On top of a lifting arm's shoulder, a locknut and the upper bearing lie open to carton dust. A cover is needed that stays still while the shaft turns inside it. Heights are from the hub's flat top face.

- Bearing: 90 mm bore in the hub, with a 1 mm chamfer at its mouth; the bearing's outer ring lies 2 mm below the face and must not be pressed on.
- Locknut: 70 mm diameter, top at 10.3 mm; its tab washer reaches 74 mm across.
- Shaft: 50 mm thread up to 13 mm, then a 30 mm nose up to 22 mm, where an air union is screwed in. The nose must stay accessible.
- Fixing: three M5 threads in the hub on a 122 mm circle.
- A parking knob, 30 mm across, stands 88 mm from the axis.
- No working load, only knocks. Quantity: 120 a year.

Nothing loads this cover, so it only has to clear what turns, find its own centre and survive a knock. I turn it from a 6061 slug and anodise it; a pressed cover would need a die that 120 a year do not pay for.

A spigot of 89.8 mm centres it in the bearing bore. It is 1.8 mm long, which leaves 0.2 mm above the outer ring. The bore's chamfer and its own 0.3 mm one take 1.3 mm of that length; the 0.5 mm left is short, but centres a cover that carries no load. Inside, a room of 82 mm clears the tab washer by 4 mm all round. Its ceiling at 18 mm is 5 mm above the shaft's threaded end.

The top ends at 22 mm, level with the shaft's nose, so the union stays free. The 31 mm opening leaves 0.5 mm round the nose, a narrow gap for dust without rubbing.

The 5 mm flange is 136 mm across. That covers the three 5.5 mm screw holes and stays 5 mm inside the parking knob. The crown is 92 mm, which leaves room for the screw heads.

The part in FreeCAD (millimetres):

```python
"""Hub cap."""

from math import cos, radians, sin

import FreeCAD as App
import Part
from FreeCAD import Vector

CLEAR = {3: 3.4, 4: 4.5, 5: 5.5, 6: 6.6, 8: 9, 12: 13.5, 16: 18}  # clearance holes by thread size: ISO 273 medium, but for M16
ARM_Z = 2595
HUB_Z = 2656
HUB_H = 117
DRUM_INSET = 3
SHOULDER_BEARING = (50, 90, 20)  # 6210-2RS
SHAFT_NOSE_D = 30
SHAFT_SEAT = HUB_Z + DRUM_INSET - ARM_Z
SHAFT_SPACER_L = 72
SHAFT_NUT_Z = SHAFT_SEAT + 2 * SHOULDER_BEARING[2] + SHAFT_SPACER_L
CAP_D, CAP_FLANGE_T, CAP_CROWN_D, CAP_H, CAP_ROOM_D, CAP_PCD, CAP_SCREWS = 136, 5, 92, 22, 82, 122, 3


def half_section(*corners):
    """Half the section of a round piece: corners (diameter, z), or (diameter, z, chamfer)."""
    points, outline = [Vector(c[0] / 2, 0, c[1]) for c in corners], []
    for k, corner in enumerate(corners):
        if len(corner) > 2:
            outline += [points[k] + (points[n % len(points)] - points[k]).normalize() * corner[2] for n in (k - 1, k + 1)]
        else:
            outline.append(points[k])
    return Part.Face(Part.makePolygon(outline + outline[:1]))


def rod(at, way, d, length):
    return Part.makeCylinder(d / 2, length, at, way)


def polar(r, angle):
    return r * cos(radians(angle)), r * sin(radians(angle))


def bolt_circle(pcd, count, first=0):
    return [polar(pcd / 2, first + 360 * k / count) for k in range(count)]


UP = Vector(0, 0, 1)
CAP_HOLES = bolt_circle(CAP_PCD, CAP_SCREWS, 90)
CAP_SPIGOT = HUB_Z + HUB_H - ARM_Z - SHAFT_NUT_Z - 0.2

spigot, opening = SHOULDER_BEARING[1] - 0.2, SHAFT_NOSE_D + 1
cap = half_section((CAP_ROOM_D, -CAP_SPIGOT), (spigot, -CAP_SPIGOT, 0.3), (spigot, 0), (CAP_D, 0), (CAP_D, CAP_FLANGE_T, 1), (CAP_CROWN_D, CAP_FLANGE_T), (CAP_CROWN_D, CAP_H, 2),
                   (opening, CAP_H), (opening, CAP_H - 4), (CAP_ROOM_D, CAP_H - 4)).revolve(Vector(0, 0, 0), UP, 360)
for x, y in CAP_HOLES:
    cap = cap.cut(rod(Vector(x, y, 0), UP, CLEAR[5], CAP_FLANGE_T))

result = cap
Part.show(result)
```
